Design the link between a walking robot's hip yaw drive and the hip pitch drive below it. Datum: the yaw output's face and axis; x points away from the other leg, z up.

Yaw output, above z = 0: 24 mm pilot, 2 mm high; two 5 mm dowels at y = ±20, standing 5 mm proud; six M5 threads on a 40 mm circle.

Pitch output: axis along x at z = -86, face at x = 2, with the drive beyond it. 30 mm pilot, 2 mm high; two 6 mm dowels at y = ±27, 5 mm proud; eight M5 threads on a 54 mm circle.

The thigh turns with that drive and fills a 54 mm radius round the pitch axis from x = 3 outward.

Peak torques: 300 N m about x, 300 N m about y, 107 N m about z. All screws must be reachable with the yaw drive in place. We build 60 a year, for indoor use.

The two output faces stand at right angles, so the link is a flange on top and an upright web at x = 2. A flat web would be weak about y. I make it a channel, 60 mm wide and 33 mm deep, open toward the other leg, where there is room and a cutter gets in.

With a 7 mm web and 4 mm side walls, the neck sees 31 MPa from 300 N m about x and 140 MPa from 300 N m about y. In billet this thick, 7075-T6 still yields above 400 MPa. It is milled from billet, tumbled and anodised.

The top flange is 8 mm thick and reaches out to x = 27, over the thigh, so that all six yaw screws have metal under them. Three of the heads lie inside the channel. For those, 7 mm holes through the rounded foot let a long driver up from below. The foot is a 46 mm radius round the pitch axis.

The model, in FreeCAD:

```python
"""Hip column. Origin on the yaw drive's output face; a channel that opens toward the other leg."""

import math
import FreeCAD as App
import Part
from FreeCAD import Vector

HIP_Z = 795
HIP_X = 102
HIP_YAW_Z = 881
HIP_PITCH_X = 104
CLEARANCE = {2: 2.4, 3: 3.4, 4: 4.5, 5: 5.5, 6: 6.6, 8: 9}
LEAD_IN = 0.3
GRIP = 0.02
PILOT_HEIGHT = 2


class Drive:
    """A joint drive. z = 0 is its output face and the body lies below."""

    def __init__(self, count, out_screw, out_circle, dowel, pilot):
        self.count = count
        self.out_screw = out_screw
        self.out_circle = out_circle
        self.dowel = dowel  # two on the output's bolt circle
        self.pilot = pilot  # on the output flange and on the cover
        self.dowels = [(out_circle / 2, 0), (-out_circle / 2, 0)]


MEDIUM = Drive(count=6, out_screw=5, out_circle=40, dowel=5, pilot=24)
LARGE = Drive(count=8, out_screw=5, out_circle=54, dowel=6, pilot=30)
DOWEL_PROUD = 5
COLUMN_WEB = 7
UPPER_FLANGE = 8


def polar(radius, angle, centre=(0, 0)):
    return (centre[0] + radius * math.cos(math.radians(angle)), centre[1] + radius * math.sin(math.radians(angle)))


def ring(diameter, count):
    """A bolt circle that is symmetric about both of its axes."""
    return [polar(diameter / 2, (k + 0.5) * 360 / count) for k in range(count)]


def lobes(x, *circles):
    """The outline that a belt takes counter-clockwise round circles (y, z, radius); a negative radius is a hollow, 0 a corner."""
    runs = []
    for a, b in zip(circles, circles[1:] + circles[:1]):
        normal = math.degrees(math.atan2(b[1] - a[1], b[0] - a[0]) - math.acos((a[2] - b[2]) / math.dist(a[:2], b[:2])))
        runs.append((polar(a[2], normal, a), polar(b[2], normal, b), normal))
    edges = []
    for before, after, circle in zip(runs[-1:] + runs, runs, circles):
        if circle[2]:
            turn = (after[2] - before[2]) % math.copysign(360, circle[2])
            middle = polar(circle[2], before[2] + turn / 2, circle)
            edges.append(Part.Arc(Vector(x, *before[1]), Vector(x, *middle), Vector(x, *after[0])).toShape())
        edges.append(Part.LineSegment(Vector(x, *after[0]), Vector(x, *after[1])).toShape())
    return Part.Face(Part.Wire(edges))


def holes(points, direction, diameter, depth):
    """Holes that start at the points. Tapped holes have their major diameter."""
    return [Part.makeCylinder(diameter / 2, depth, p, direction) for p in points]


def seat(centre, direction, diameter, depth):
    """An H7 bore with its lead-in."""
    r = diameter / 2
    lead_in = Part.makeCone(r + LEAD_IN, r, LEAD_IN, centre, direction)
    bore = Part.makeCylinder(r, depth - LEAD_IN, centre + direction * LEAD_IN, direction)
    return lead_in.fuse(bore)


drop, face, inner = HIP_Z - HIP_YAW_Z, HIP_PITCH_X - HIP_X, -31
down, inward = Vector(0, 0, -1), Vector(-1, 0, 0)

column = lobes(inner, (30, 0, 0), (-30, 0, 0), (-42, drop + 42, -12), (0, drop, 46), (42, drop + 42, -12))
column = column.extrude(Vector(face - inner, 0, 0))

flange = Part.makeBox(27 - face, 60, UPPER_FLANGE, Vector(face, -30, -UPPER_FLANGE))
corners = [e for e in flange.Edges
           if abs(e.CenterOfMass.x - 27) < 0.01 and abs(e.CenterOfMass.z + UPPER_FLANGE / 2) < 0.01]
flange = flange.makeFillet(24, corners)
part = column.fuse(flange).removeSplitter()

channel = lobes(inner, (21.8, -UPPER_FLANGE - 4.2, 4.2), (-21.8, -UPPER_FLANGE - 4.2, 4.2),
                (-42, drop + 42, -16), (0, drop, 41), (42, drop + 42, -16))
part = part.cut(channel.extrude(Vector(face - COLUMN_WEB - inner, 0, 0)))

# yaw drive's output
dowels = [Vector(-v, u, 0) for u, v in MEDIUM.dowels]
screws = [Vector(-v, u, 0) for u, v in ring(MEDIUM.out_circle, MEDIUM.count)]
tools = [seat(Vector(0, 0, 0), down, MEDIUM.pilot, PILOT_HEIGHT + 1)]
tools += holes(dowels, down, MEDIUM.dowel + GRIP, DOWEL_PROUD + 0.5)
tools += holes(screws, down, CLEARANCE[MEDIUM.out_screw], UPPER_FLANGE)
tools += holes([p + Vector(0, 0, drop) for p in screws if p.x < -1], down, 7, 50)  # for the driver

# pitch drive's output
dowels = [Vector(face, u, drop + v) for u, v in LARGE.dowels]
screws = [Vector(face, u, drop + v) for u, v in ring(LARGE.out_circle, LARGE.count)]
tools.append(seat(Vector(face, 0, drop), inward, LARGE.pilot, COLUMN_WEB))
tools += holes(dowels, inward, LARGE.dowel + GRIP, COLUMN_WEB)
tools += holes(screws, inward, CLEARANCE[LARGE.out_screw], COLUMN_WEB)

for tool in tools:
    part = part.cut(tool)

result = part.removeSplitter()
Part.show(result)
```
